At the tail of a 23,300 rpm motor a ball bearing, 22 mm outside and 7 mm wide, sits in a moulded nylon tower. The tower's bore is 25.3 mm and closes to 16.2 mm at its far end, 7.5 mm from the bearing's near face. Something has to fill the gap between them. It must hold the outer ring from creeping, soften vibration, and let the bearing find its place along the shaft, since another bearing locates the rotor. It sits in intake air up to 40 °C, with carbon dust and traces of bearing grease. 3,000 a year.

Soft support, grip and tolerance for a moulded bore all point to rubber. I use NBR because of the bearing grease.

The gap between bearing and tower is (25.3 − 22)/2 = 1.65 mm. I make the wall 2.0 mm, with a 21.7 mm bore and 25.7 mm outside, so the rubber is squeezed by about 17%. That grips the outer ring and takes up the spread of the nylon bore.

The sleeve is 7.5 mm long, the full depth to the tower's step. The bearing is 7 mm wide, which leaves it 0.5 mm to move along the axis. A plain tube is enough: it goes in either way round and is moulded between two plates round a core pin.

The model, in CadQuery:

```python
"""Bearing sleeve. The bearing's near face is at z = 270, and the tower's step above it at z = 277.5."""

import cadquery as cq

TAIL_BALL = (7, 22, 7, 270)
SLEEVE_D = 25.7
SLEEVE_BORE = 21.7
TAIL_PLAY = 0.5

d = SLEEVE_D
bore = SLEEVE_BORE
z0 = TAIL_BALL[3]

result = (
    cq.Workplane("XY", origin=(0, 0, z0))
    .circle(d / 2)
    .circle(bore / 2)
    .extrude(TAIL_BALL[2] + TAIL_PLAY)
)
```
